A round slide moves up and down in a fixed tube, driven by a screw. One small pin has to stop it from turning, end its stroke, and be seen by an inductive home switch. Distances count from the slide's axis.
- Slide: aluminium, with a flat seat at 6.2 and a 3 mm cross hole. The hole opens into a 7 mm bore where a 5 mm screw turns, so nothing may reach inside 3.5.
- Tube: outside diameter 21, bore 14, with a closed slot 6.05 wide.
- Switch: M5, range 1.5 on steel, face at 10.6. It must not be touched.
- Loads: 0.06 N m of motor torque, and 20 N against the slot's ends.
- Fitted through the slot, and must stay in place.
- 150 a year, dry indoor use.

An inductive switch sees magnetic steel at its full range and austenitic stainless at less, so I take ferritic 430, which still doesn't rust on the bench.

The pin is turned in one go, with a 6 mm head and a thinner shank. The head runs in the slot with 0.05 mm of play. It's 3.9 long, so it ends at 10.1, about flush with the slot's edges and 0.5 from the switch.

The shank is 3.02 for a press fit and 2.6 long. From the seat at 6.2 it reaches 3.6, just short of the bore. The head's shoulder lands on the flat, which sets the depth without a gauge.

At the end of the stroke 20 N acts about 2.4 mm out from the seat. Even if the shank took it all, that bends it with 48 N mm, or 18 MPa.

The part in CadQuery (millimetres):

```python
"""Key pin. Pressed home on the slide's flat, its head ends flush with the edges of the tube's slot.
The origin lies on that flat, 6.2 from the slide's axis, and z points outward."""

import cadquery as cq

KEY_D = 6
KEY_FLAT = 6.2
KEY_END = 10.1
KEY_SEAT, KEY_PRESS, KEY_SHANK = 3, 0.02, 2.6

key = (
    cq.Workplane("XY")
    .circle(KEY_D / 2)
    .extrude(KEY_END - KEY_FLAT)
    .union(cq.Workplane("XY").circle((KEY_SEAT + KEY_PRESS) / 2).extrude(-KEY_SHANK))
    .faces("<Z")
    .edges()
    .chamfer(0.3)
)

result = key
```
